The left front fender of a patrol robot has an oval opening in its crown, and a pale translucent marker has to close it, so that people notice the robot's corner and the tyre's spray stays below. Measured from the axle's middle on the robot's centreline, the opening is centred 277 mm to the left and 8 mm forward; seen from above it is 124 mm long and 38 mm wide. The fender is 3 mm thick. Its outer face is curved about the axle with a radius of 190 mm at 100 mm from the centreline, and falls by 0.055 mm for each millimetre further out. At full bump the tyre reaches a radius of 150 mm with the wheels straight, and about 160 mm under the opening's ends at full steering lock. Grit and rain strike from both sides. 100 a year.

The crown is part of a cone, so flat sheet could be bent to it, but it would have neither rim nor flange, and 100 lenses don't pay for a mould. Printing in translucent resin gives the curve, the rim and the flange directly.

The lens goes in from below. A flange 2.3 mm thick reaches 4 mm past the opening all round and is bonded under the fender with a 0.1 mm glue line. Spray from the tyre thus presses the joint shut, and the glue stays out of sight.

The oval body is 0.4 mm smaller than the opening on every side, to pass a routed edge. It stands 2 mm above the paint as a rim 2.6 mm wide. Inside the rim the face lies 1.4 mm lower, so knocks and scrapes meet the rim first. The underside is 5.4 mm below the fender's face, at a radius of about 175 mm, which leaves some 25 mm to the tyre with the wheels straight, and some 15 mm at full lock.

CAD program (FreeCAD, mm):

```python
"""Left marker lens. Oval lens in a front fender's crown, with a raised rim, and a flange that is bonded under it. It sits about the axle."""

import FreeCAD as App
import Part
from FreeCAD import Vector

WHEELBASE = 600
SKIN = 3
FENDERS = [(0, 190, 330), (WHEELBASE, 180, 300)]  # axle y, outer radius 100 mm from the centreline, half the width over both fenders before trimming
FENDER_FALL = 0.055
MARKER_AT, MARKER = (277, -8), (38, 124)
BOND = 0.1  # glue line


def marker_plan(grow=0):
    radius = MARKER[0] / 2 + grow
    h = (MARKER[1] - MARKER[0]) / 2
    a, b = Vector(radius, -h, 0), Vector(radius, h, 0)
    c, d = Vector(-radius, h, 0), Vector(-radius, -h, 0)
    edges = [
        Part.LineSegment(a, b).toShape(),
        Part.Arc(b, Vector(0, h + radius, 0), c).toShape(),
        Part.LineSegment(c, d).toShape(),
        Part.Arc(d, Vector(0, -h - radius, 0), a).toShape(),
    ]
    return Part.Face(Part.Wire(edges))


y, r, x = FENDERS[0]


def crown(low, high):
    points = [Vector(u, r + d - (u - 100) * FENDER_FALL, 0) for u, d in ((240, low), (x, low), (x, high), (240, high))]
    profile = Part.Face(Part.makePolygon(points + points[:1]))
    return profile.revolve(Vector(0, 0, 0), Vector(1, 0, 0), 180)


def layer(grow, low, high):
    plan = marker_plan(grow).translated(Vector(MARKER_AT[0], MARKER_AT[1], 0))
    return plan.extrude(Vector(0, 0, 250)).common(crown(low, high))


lens = layer(-0.4, -SKIN - 1, 2)
recess = layer(-3, 0.6, 3)
flange = layer(4, -SKIN - 2.4, -SKIN - BOND)

result = lens.cut(recess).fuse(flange).removeSplitter()
Part.show(result)
```
